In an outrunner motor that hangs under a drone's arm, the bell joins magnet ring, shaft and propeller, and turns at up to 4,800 rpm with 1.3 N m and 42 N of upward thrust. Taking as datum the plane on which the magnet ring (steel-backed, bore 63.6 mm, outside 66 mm, with magnets in the bore from 4 mm above that plane) and the shaft's 10.4 mm collar both rest, the stator's windings, 57.3 mm across, come down to 3 mm above it and the fixed bearing hub, 22 mm across, to 1 mm, the shaft's 8.03 mm seat passes down through the bell, and a snap ring on the shaft lies 8.5 mm below. The propeller's hub, with a 12 mm centre bore and two M3 clearance holes 17 mm apart, goes underneath; 2,000 bells are made a year, and they run in the wet.

Any runout here shakes the whole arm, so the seats for shaft and magnet ring are turned in one chucking. The magnet ring has its own steel back, which leaves the bell free to be light: anodised aluminium 6061.

A disc 4 mm thick carries a 3 mm spigot for the ring. A 12 mm boss below lengthens the press fit on the shaft to 8.5 mm and centres the propeller. Two M3 threads in the disc take the torque straight from the hub, 76 N on each screw, so the shaft carries none. Thrust pushes the bell against the shaft's collar, not out of its press fit.

Six windows let air through to the windings and leave parallel spokes 6.8 mm wide. At 1.3 N m each spoke takes 8 N at its outer end and sees about 4 MPa. The threads lie in line with two spokes, where the metal is.

The part in CadQuery (millimetres):

```python
"""Motor bell. Z points up; the plane on which magnet ring and shaft collar rest is at z = -46.5."""

import cadquery as cq

M3 = 3
MOTOR_D = 66
SHAFT_D = 8
BELL_BOSS_D = 12
BELL_BOSS_Z = -55
YOKE_BORE, YOKE_Z = 63.6, (-46.5, -29.5)
BELL_Z, BELL_WINDOWS, BELL_WINDOW = -50.5, 6, [(13, -3.6), (26.5, -11.4), (26.5, 11.4), (13, 3.6)]
PROP_SCREWS = 8.5

BELL_PROFILE = [
    (BELL_BOSS_D / 2 - 0.4, BELL_BOSS_Z),
    (BELL_BOSS_D / 2 - 0.02, BELL_BOSS_Z + 0.4),
    (BELL_BOSS_D / 2 - 0.02, BELL_Z),
    (MOTOR_D / 2 - 3, BELL_Z),
    (MOTOR_D / 2, BELL_Z + 2.5),
    (MOTOR_D / 2, YOKE_Z[0]),
    (YOKE_BORE / 2 - 0.02, YOKE_Z[0]),
    (YOKE_BORE / 2 - 0.02, YOKE_Z[0] + 2.7),
    (YOKE_BORE / 2 - 0.3, YOKE_Z[0] + 3),
]
BELL_BORE = [
    (SHAFT_D / 2, BELL_BOSS_Z),
    (SHAFT_D / 2, YOKE_Z[0]),
    (YOKE_BORE / 2 - 1.4, YOKE_Z[0]),
    (YOKE_BORE / 2 - 1.4, YOKE_Z[0] + 3),
]

bell = (
    cq.Workplane("XZ")
    .polyline(BELL_PROFILE + BELL_BORE[::-1])
    .close()
    .revolve(360, (0, 0, 0), (0, 1, 0))
)

window = (
    cq.Workplane("XY", origin=(0, 0, BELL_Z))
    .polyline(BELL_WINDOW)
    .close()
    .extrude(YOKE_Z[0] - BELL_Z)
    .edges("|Z").edges("<X").fillet(3)
    .edges("|Z").edges(">X").fillet(3.5)
)
for k in range(BELL_WINDOWS):
    bell = bell.cut(window.rotate((0, 0, 0), (0, 0, 1), 360 / BELL_WINDOWS * k))

screws = (
    cq.Workplane("XY", origin=(0, 0, BELL_Z))
    .pushPoints([(0, -PROP_SCREWS), (0, PROP_SCREWS)])
    .circle(M3 / 2)
    .extrude(YOKE_Z[0] - BELL_Z)
)

result = bell.cut(screws)
```
